On the cuff of an exercise glove, a closing tab is riveted through 3 mm neoprene. The rivets' rolled ends face the little-finger edge of the wearer's hand, and this part keeps them off the skin.

- Three rivets stand in a straight row at 10 mm pitch. Take the middle one as the datum.
- Each rolled end is 4.2 mm across, lies on a 7 mm steel washer and stands about 0.2 mm proud of the neoprene.
- The tab is pulled tight for each session, which presses the row against the hand.
- The part must be sewn down all round without the needle striking a washer.
- It bends with the cuff and is washed with it.
- 10,000 a year.

The metal stands only 0.2 mm proud, but it is hard and pressed against skin. A soft layer over the whole row spreads that pressure. Faced neoprene foam 2 mm thick bends with the cuff and can be washed and sewn like it.

The three washers cover 27 x 7 mm. A blank of 36 x 14 mm leaves 4.5 mm beyond the row's ends and 3.5 mm along its sides, which is room for a seam clear of the steel. The 5 mm corner radii let the seam run round without sharp turns and leave no corner to lift.

The piece has no holes, since any opening would bring an edge or the metal back to the skin. It is cut flat on a steel-rule die.

CAD program (CadQuery, mm):

```python
"""Rivet lining."""

import cadquery as cq

LINING_W, LINING_L, LINING_T = 14, 36, 2  # neoprene, sewn over the rivets' rolled ends on the skin side

lining = (
    cq.Workplane("XY")
    .box(LINING_W, LINING_L, LINING_T, centered=(True, True, False))
    .edges("|Z")
    .fillet(5)
)

result = lining
```
